The upper half of a camera head turns on a vertical motor shaft. One part joins that shaft to the arm, the turntable cover and the end stops. Datum: shaft axis; z = 0 is the shaft's flange face.

1. Flange 58 mm across, spigot 36 mm and 2 mm high, six M4 threads on a 50 mm circle from 30 degrees, and a 3 mm dowel at (25, 0) standing 3 mm proud.
2. The arm's foot, 40 mm wide, has M4 threads at (±14.75, -47) and (±14.75, -65), and dowel holes for 3 mm at (±14.75, -56).
3. The cover has four M3 screws on an 80 mm circle, at 45 degrees.
4. A fixed post with a 10 mm sleeve stands at radius 44, from z = -10 to -2, at +x in mid-travel. Turning must end 162.5 degrees each way.
5. A cable tray lies on top and needs a flat face. Its spigot, 35.5 mm across, reaches 3 mm down into the part and centres the tray.
6. The camera's 40 N acts at y = +3, up or down.

Make 150 a year.

All the interfaces lie on two parallel faces, so this is a flat plate, milled from 6061, 7 mm thick. The arm's tongue is the loaded part. At the inner screws the camera's lever is 50 mm: 2 N m over the 21.8 mm of width that the countersinks leave gives 11 MPa.

Seven millimetres also sinks the M4 flange screws completely, with 3 mm left under their heads, so the cable tray lies flat. The arm's screws are countersunk from below.

The pilot bore centres the plate and a slot takes the dowel, so bore and dowel do not fight. For the stops, a nose at -x holds two 5 mm pins at radius 44. A pin meets the 10 mm sleeve 9.8 degrees early, so the pins stand 7.7 degrees either side of centre.

Four ears carry the cover's threads. Bore, dowel holes and outline are cut in one set-up.

The part in build123d (millimetres):

```python
"""Hub plate."""

from math import cos, radians, sin
from build123d import *

COVER_CIRCLE = 80
SLIP = 0.04
MOUNT_CIRCLE = 88
FLANGE_CIRCLE = 50
SPIGOT_D = 36
FLANGE_GRIP, LEAD_IN, PRESS = 3, 0.5, 0.02  # holes for pressed pins are reamed PRESS under size
CUTTER_R = 5
HUB_THICK, HUB_R, EAR_D, HUB_TONGUE, PAN_PIN_ANGLE = 7, 31, 12, -71.5, 7.7
BEAM_WIDTH = 40
BEAM_HOLES = 29.5
FOOT_HOLES = (-65, -56, -47)
STOP_PIN = 5
DOWEL_D = 3
DOWEL_SLOT = 4
DISC_RAIL = 4
CLEAR = {2: 2.4, 3: 3.4, 4: 4.5, 6: 6.6}
BORE_D = 7.6
SINK = {3: 6.8, 4: 9.1}


def polar(r, angle):
    return r * cos(radians(angle)), r * sin(radians(angle))


def circle_of(diameter, count, start=0):
    return [polar(diameter / 2, start + k * 360 / count) for k in range(count)]


def level(points, z):
    return [(x, y, z) for x, y in points]


def from_below(points, z):
    return [Location((x, y, z), (180, 0, 0)) for x, y in points]


def sunk_hole(d, depth):
    CounterSinkHole(CLEAR[d] / 2, SINK[d] / 2, depth, counter_sink_angle=90)


def pilot_bore(d, depth):
    CounterSinkHole(d / 2, d / 2 + LEAD_IN, depth, counter_sink_angle=90)


FLANGE_HOLES = circle_of(FLANGE_CIRCLE, 6, 30)
FLANGE_DOWEL = (FLANGE_CIRCLE / 2, 0)
COVER_HOLES = circle_of(COVER_CIRCLE, 4, 45)
PAN_PINS = [polar(MOUNT_CIRCLE / 2, 180 + side * PAN_PIN_ANGLE) for side in (1, -1)]
FOOT_SCREWS = [(side * BEAM_HOLES / 2, y) for y in FOOT_HOLES[::2] for side in (1, -1)]
FOOT_DOWELS = [(side * BEAM_HOLES / 2, FOOT_HOLES[1]) for side in (1, -1)]


def dowel_slot():
    with BuildSketch() as slot:
        with Locations(FLANGE_DOWEL):
            SlotOverall(DOWEL_D + 1.5, DOWEL_D + SLIP)
    return slot.sketch


def flange_seat(thickness):
    """Pilot bore, six counterbores and dowel slot of a piece that sits on a drive shaft, at z = 0."""
    with Locations(*from_below([(0, 0)], 0)):
        pilot_bore(SPIGOT_D, thickness + DISC_RAIL)
    with Locations(*level(FLANGE_HOLES, thickness)):
        CounterBoreHole(CLEAR[4] / 2, BORE_D / 2, thickness - FLANGE_GRIP, thickness)
    extrude(dowel_slot(), DOWEL_SLOT, mode=Mode.SUBTRACT)


with BuildPart() as plate:
    with BuildSketch():
        Circle(HUB_R)
        for angle in (45, -45):
            SlotOverall(COVER_CIRCLE + EAR_D, EAR_D, rotation=angle)
        RectangleRounded(MOUNT_CIRCLE / 2 + 4.5, 22, 4.5, align=(Align.MAX, Align.CENTER))
        RectangleRounded(BEAM_WIDTH, -HUB_TONGUE, 2, align=(Align.CENTER, Align.MAX))
        with Locations((0, -COVER_HOLES[0][1])):
            SlotCenterToCenter(2 * COVER_HOLES[0][0], EAR_D)
        offset(amount=CUTTER_R)
        offset(amount=-CUTTER_R)
    extrude(amount=HUB_THICK)
    flange_seat(HUB_THICK)
    with Locations((0, 0, HUB_THICK)):
        pilot_bore(SPIGOT_D, HUB_THICK)  # lead-in for the cable tray's spigot
    with Locations(*COVER_HOLES):
        Hole(3 / 2)
    with Locations(*PAN_PINS):
        Hole((STOP_PIN - PRESS) / 2)
    with Locations(*FOOT_DOWELS):
        Hole((DOWEL_D - PRESS) / 2)
    with Locations(*from_below(FOOT_SCREWS, 0)):
        sunk_hole(4, HUB_THICK)

result = plate.part
```
